Customers hook wire links of about 0.8 mm to this arm, on either side of a small servo's output and at a choice of distances up to about 11 mm, to move rudders and robot legs. With z 0 at its lower end, it fits over a 3.8 mm spline of 20 teeth (3.4 mm at the root) that ends at z 2.6, stays above the case top at z -0.6, and is held by a 1.7 mm screw from above with a 3.0 mm head. It passes 0.059 N m at stall and may hold 1.8 N along the axis at the outermost link, outdoors at -15 to 60 °C; the yearly number is 300,000, and it may sweep a 15 mm radius.

A double arm serves links on both sides with one part. Each arm has three 0.9 mm holes at 6.6, 8.95 and 11.3 mm, so the customer can trade force for stroke. At the outer hole, stall gives 0.059 / 0.0113 = 5.2 N.

The arms are 1.2 mm thick and taper from 5.4 mm wide at the root to 2.8 at the tip. The worst steady case is a load along the axis: 1.8 N x 8.65 mm at the hub's edge, over a section modulus of 1.15 mm³, is about 14 MPa. Moulded nylon takes that and gives a little in a knock.

The 5.3 mm hub leaves 0.74 mm of wall round the spline, which has 0.02 mm of play and a lead-in. The hub's ceiling sits on the spline's end, so the screw clamps 1.0 mm of nylon against a firm stop. A 3.3 mm recess takes its head with 0.15 mm to spare all round. The arms' edges are rounded, and the mould parts just above their lower rounding.

The part in FreeCAD (millimetres):

```python
"""Horn. Splined hub, two tapered arms along x with blended edges, and a recess for the screw's head."""

import math
import FreeCAD as App
import Part
from FreeCAD import Vector

LEAD_IN = 0.3
SPLINE_D, SPLINE_ROOT, SPLINE_TEETH, SPLINE_PLAY = 3.8, 3.4, 20, 0.02  # 3.8 mm 20-tooth micro servo spline
HORN_H = 3.8
HUB_D, ARM_T, ARM_ROOT_W, ARM_TIP_W, ARM_EDGE_R, HORN_L = 5.3, 1.2, 5.4, 2.8, 0.35, 25.7
HORN_HOLE, HORN_HOLES, HOLE_FIRST, HOLE_STEP = 0.9, 3, 6.6, 2.35
RECESS_D, RECESS_H = 3.3, 0.2  # for the screw's head
HORN_SCREW_HOLE = 1.8


def polar(radius, angle):
    return Vector(radius * math.cos(math.radians(angle)), radius * math.sin(math.radians(angle)), 0)


def spline_outline(play, first_tooth):
    """The serration that the output gear and the horn share."""
    step = 360 / SPLINE_TEETH
    corners = ((SPLINE_ROOT, -0.4), (SPLINE_D, -0.1), (SPLINE_D, 0.1), (SPLINE_ROOT, 0.4))
    points = [polar((d + play) / 2, first_tooth + step * (k + part)) for k in range(SPLINE_TEETH) for d, part in corners]
    return Part.Face(Part.makePolygon(points + points[:1]))


def lead_in(at, d, way, size=LEAD_IN):
    """The countersink at the mouth of a bore; way is +1 for a mouth that looks up."""
    return Part.makeCone(d / 2 + size, d / 2, size, at, Vector(0, 0, -way))


arms, tip = HORN_H - ARM_T, (HORN_L - ARM_TIP_W) / 2
flank = math.degrees(math.acos((ARM_ROOT_W - ARM_TIP_W) / 2 / tip))

root, end = polar(ARM_ROOT_W / 2, flank), Vector(tip, 0, 0) + polar(ARM_TIP_W / 2, flank)
low_root, low_end = Vector(root.x, -root.y, 0), Vector(end.x, -end.y, 0)
half = Part.Wire([
    Part.Arc(Vector(-root.x, root.y, 0), Vector(0, ARM_ROOT_W / 2, 0), root).toShape(),
    Part.LineSegment(root, end).toShape(),
    Part.Arc(end, Vector(HORN_L / 2, 0, 0), low_end).toShape(),
    Part.LineSegment(low_end, low_root).toShape(),
])
other_half = half.rotated(Vector(0, 0, 0), Vector(0, 0, 1), 180)
outline = Part.Face(Part.Wire(half.Edges + other_half.Edges))
horn = outline.translated(Vector(0, 0, arms)).extrude(Vector(0, 0, ARM_T))
horn = horn.makeFillet(ARM_EDGE_R, [e for e in horn.Edges if e.BoundBox.ZLength < ARM_T / 2])
horn = horn.fuse(Part.makeCylinder(HUB_D / 2, arms + ARM_EDGE_R)).removeSplitter()

for side in (-1, 1):
    for k in range(HORN_HOLES):
        horn = horn.cut(Part.makeCylinder(HORN_HOLE / 2, HORN_H + 1, Vector(side * (HOLE_FIRST + k * HOLE_STEP), 0, 0)))
horn = horn.cut(spline_outline(SPLINE_PLAY, 0).extrude(Vector(0, 0, arms)))
horn = horn.cut(lead_in(Vector(0, 0, 0), SPLINE_ROOT, -1))
horn = horn.cut(Part.makeCylinder(HORN_SCREW_HOLE / 2, HORN_H + 1))
horn = horn.cut(Part.makeCylinder(RECESS_D / 2, RECESS_H + 1, Vector(0, 0, HORN_H - RECESS_H)))

result = horn.removeSplitter()
Part.show(result)
```
